This part joins a robot's tray head to its lift, yet lets the head move if a hand blocks it; 100 a year, indoors. Its top face is the datum: there the head plate fixes at radius 17 with three M4 screws, at 60°, 180° and 300° from x, and two 3 mm dowels, at 120° and 240°, an M12 spring plunger enters on the axis to 22 mm down, an M6 switch screws through at (0, −17) and a 5 mm cord, grommet for a 7 mm hole, passes at (17.5, 0). Around it lies a tube of 46 mm bore with three M3 screw holes 6.5 mm down, at 90°, 210° and 330°; below, a push tube of 17 mm bore ends 38 mm down, with a 4 mm cross pin along y, 45 mm down, on which the plunger stands. The head must be free to rise 30 mm and sink 20 mm from there, without turning, under up to 107 N.

Two tubes of different size have to stay in line while the head slides, so I turn disc and plug from one piece of aluminium, in one chucking. The disc is 45.7 mm across, for the outer tube. It is 18 mm thick, so that its underside meets the push tube after 20 mm of sinking.

The plug is 16.7 mm across and reaches 63 mm below the disc. Its slot, 4.3 mm wide and 54.6 mm long, lets the pin travel the full 50 mm and keeps head and push tube from turning against each other. The slot's lower end stops the rise at 30 mm, with 4 mm of metal under it.

The plunger's M12 thread runs 25.5 mm deep and continues as a 10.2 mm bore, in which its nose reaches the pin. Three radial M3 threads hold the outer tube. The cord's 7 mm hole is open to the side through a 5 mm gap, so the cord goes in sideways with its plugs already on.

The part in CadQuery (millimetres):

```python
"""Head flange. Its origin lies on the axis at the disc's underside, 18 mm below the top face that is the datum; Z points up."""

import math
import cadquery as cq

PITCH = {2.5: 0.45, 3: 0.5, 4: 0.7, 5: 0.8, 6: 1, 8: 1.25, 12: 1.75}  # ISO 261, coarse
TAP_DRILL = {3: 2.5, 4: 3.3, 5: 4.2, 6: 5, 8: 6.8, 12: 10.2}
DRILL_POINT = 118
EDGE = 0.5  # lead-in and edge break
WALL = 2.5
INNER_D = 50
INNER_WALL = 2
PROFILE_PLAY = 0.3  # on the diameter, against drawn tube
CORD_D = 5
CORD_R = 17.5
GROMMET = (7, 8)
PUSH_D = 22
PUSH_WALL = 2.5
PIN_D = 4
PIN_DROP = 7
FLOAT, GIVE, PIN_SLOT = 30, 20, 4.3  # the head stands on the push tube's pin by a spring plunger: held from below it floats, held from above it gives
PLUNGER_D = 12
PLUNGER_L = 75
PINCH_D = 6
PINCH_AT = (0, -17)
PLUG_D = PUSH_D - 2 * PUSH_WALL - PROFILE_PLAY
HEAD_Z = 548
HEAD_PLATE_T = 3
HEAD_PLATE_Z = HEAD_Z + WALL
FLANGE_L, FLANGE_SPIGOT, FLANGE_SCREW_R = 18, 63, 17
FLANGE_SCREW_ANGLES, CROSS_SCREW_ANGLES, CROSS_SCREW_DROP = (60, 180, 300), (90, 210, 330), 6.5
DOWEL_D = 3
DOWEL_DEPTH = 5
DOWEL_ANGLES = (120, 240)
PROP_L = 50


def tan(degrees):
    return math.tan(math.radians(degrees))


def polar(r, degrees):
    return r * math.cos(math.radians(degrees)), r * math.sin(math.radians(degrees))


def circle_of(r, angles):
    return [polar(r, a) for a in angles]


def radial(r, degrees, z):
    """A place whose Z points away from the axis."""
    return cq.Location(cq.Plane(origin=(*polar(r, degrees), z), xDir=(0, 0, 1), normal=(*polar(1, degrees), 0)))


def drill_tip(d):
    return d / 2 / tan(DRILL_POINT / 2)


def drill_depth(d, thread):
    """Full depth of the tap drill under a blind thread."""
    return round(thread + 3.5 * PITCH[d], 1)


def tapped_hole(d, thread):
    """A blind thread, with its tap drill and the drill's point, running down from the origin."""
    core, depth = TAP_DRILL[d] / 2, drill_depth(d, thread)
    section = [(0, 0), (d / 2, 0), (d / 2, -thread), (core, -thread), (core, -depth), (0, -depth - drill_tip(2 * core))]
    return cq.Workplane("XZ").polyline(section).close().revolve(360, (0, 0, 0), (0, 1, 0)).val()


def cord_keyhole():
    """The cord goes in from the side, and its slit grommet is pushed in round it."""
    grommet = cq.Workplane("XY").center(CORD_R, 0).circle(GROMMET[0] / 2).extrude(FLANGE_L)
    slit = cq.Workplane("XY").center(CORD_R + CORD_D, 0).rect(2 * CORD_D, CORD_D).extrude(FLANGE_L)
    return grommet.union(slit)


_plug = (INNER_D - 2 * INNER_WALL - PROFILE_PLAY) / 2
FLANGE_OUTLINE = [(PLUG_D / 2 - EDGE, -FLANGE_SPIGOT), (PLUG_D / 2, EDGE - FLANGE_SPIGOT), (PLUG_D / 2, 0), (_plug - EDGE, 0), (_plug, EDGE), (_plug, FLANGE_L - EDGE), (_plug - EDGE, FLANGE_L)]
HEAD_SCREWS, HEAD_THREAD, CROSS_THREAD = circle_of(FLANGE_SCREW_R, FLANGE_SCREW_ANGLES), 9.5, 7
DOWELS, PLUNGER_Z = circle_of(FLANGE_SCREW_R, DOWEL_ANGLES), HEAD_PLATE_Z + HEAD_PLATE_T + PROP_L - PLUNGER_L
PLUNGER_THREAD = HEAD_PLATE_Z - PLUNGER_Z + 2 * PITCH[PLUNGER_D]


def pin_slot():
    """An upright slot across the spigot. The pin meets its lower end when the float is used up."""
    play = PIN_SLOT - PIN_D
    return (
        cq.Workplane("XZ")
        .center(0, play - PIN_DROP - (GIVE + FLOAT) / 2)
        .slot2D(GIVE + FLOAT + play + PIN_SLOT, PIN_SLOT, 90)
        .extrude(PUSH_D, both=True)
    )


head_screw = tapped_hole(4, HEAD_THREAD)
cross_screw = tapped_hole(3, CROSS_THREAD)

flange = (
    cq.Workplane("XZ")
    .polyline([(0, -FLANGE_SPIGOT), *FLANGE_OUTLINE, (0, FLANGE_L)])
    .close()
    .revolve(360, (0, 0, 0), (0, 1, 0))
    .faces(">Z")
    .workplane(origin=(0, 0, 0))
    .pushPoints([(0, 0)])
    .hole(TAP_DRILL[PLUNGER_D], FLANGE_L + FLANGE_SPIGOT)
    .pushPoints([(0, 0)])
    .hole(PLUNGER_D, PLUNGER_THREAD)
    .cut(pin_slot())
    .cut(cord_keyhole())
    .pushPoints([PINCH_AT])
    .hole(PINCH_D, FLANGE_L)
    .pushPoints(HEAD_SCREWS)
    .cutEach(lambda loc: head_screw.moved(loc), True)
    .pushPoints(DOWELS)
    .hole(DOWEL_D, DOWEL_DEPTH)
    .pushPoints(DOWELS)
    .hole(DOWEL_D - 0.2, DOWEL_DEPTH + 1.5)
)
for a in CROSS_SCREW_ANGLES:
    flange = flange.cut(cq.Workplane(obj=cross_screw.moved(radial(_plug, a, FLANGE_L - CROSS_SCREW_DROP))))

result = flange
```
